The head of a toy robot is a stack of small bricks between a floor and a roof, and one piece serves as both. It covers a field of 32 × 56 mm on an 8 mm grid, 3.2 mm high. From its middle, studs of 4.84 mm, 1.7 high, may meet it from below at any of 28 places: ±4 and ±12 mm one way; 0, ±8, ±16 and ±24 mm the other. Pieces above need studs at the same places. As the floor, it hangs the whole 60 g head on a brick under the middle of one long edge, 12 mm from its centre line. The robot may fall 850 mm. Make 100,000 a year, for a child's hands.

Small bricks must hold anywhere below, including in the middle where no outer wall is near. So 18 tubes stand between the stud places. Four studs leave 8√2 − 4.84 = 6.47 mm between them across the diagonal, and a 6.51 mm tube is 0.04 mm tight there. The outer walls, 1.5 mm thick, grip the edge rows by the same amount.

The head's weight asks little: 0.06 × 9.81 × 12 = 7 N mm on the edge brick. The tubes also stiffen the 1.2 mm roof for a fall.

All 28 studs stand on top, because floor and roof use different ones. The outline is 55.8 × 31.8 mm, so neighbours never touch.

It is injection moulded in ABS and parted at the underside; one core forms the tubes and walls with 0.6 degrees of draft. The gate breaks off on a stud near the middle, so the melt runs about as far to each end.

The model, in CadQuery:

```python
"""Plate 4x7."""

import math
import cadquery as cq

PITCH = 8.0
PLATE = 3.2
GAP = 0.1  # a piece ends this far inside the grid
WALL = 1.5
ROOF = 1.2
DRAFT = 0.6  # degrees
STUD_D = 4.84  # 0.04 tight between walls and tubes
STUD_H = 1.7
LEAD_IN = 0.3  # chamfer on studs, axles, pegs and bores
TUBE_D = 6.51
TUBE_BORE = 4.4
LEAN = math.tan(math.radians(DRAFT))


def size(studs):
    return studs * PITCH - 2 * GAP


def block(length, width, height):
    return cq.Workplane("XY").rect(length, width).extrude(height, taper=DRAFT)


def underside(nx, ny, depth):
    """The room under a brick, with the tubes that grip the studs."""
    tube = cq.Solid.makeCone(TUBE_D / 2, TUBE_D / 2 + depth * LEAN, depth)
    return (
        block(size(nx) - 2 * WALL, size(ny) - 2 * WALL, depth)
        .rarray(PITCH, PITCH, nx - 1, ny - 1)
        .eachpoint(lambda loc: tube.moved(loc), True, combine="cut")
    )


def brick(nx, ny, height=PLATE):
    """A plate or brick."""
    depth = height - ROOF
    bore = cq.Solid.makeCone(TUBE_BORE / 2, TUBE_BORE / 2 - depth * LEAN, depth)
    studs = (
        cq.Workplane("XY", origin=(0, 0, height))
        .rarray(PITCH, PITCH, nx, ny)
        .circle(STUD_D / 2)
        .extrude(STUD_H)
    )
    return (
        block(size(nx), size(ny), height)
        .cut(underside(nx, ny, depth))
        .rarray(PITCH, PITCH, nx - 1, ny - 1)
        .eachpoint(lambda loc: bore.moved(loc), True, combine="cut")
        .union(studs)
        .faces(">Z")
        .edges()
        .chamfer(LEAD_IN)
    )


result = brick(7, 4)
```
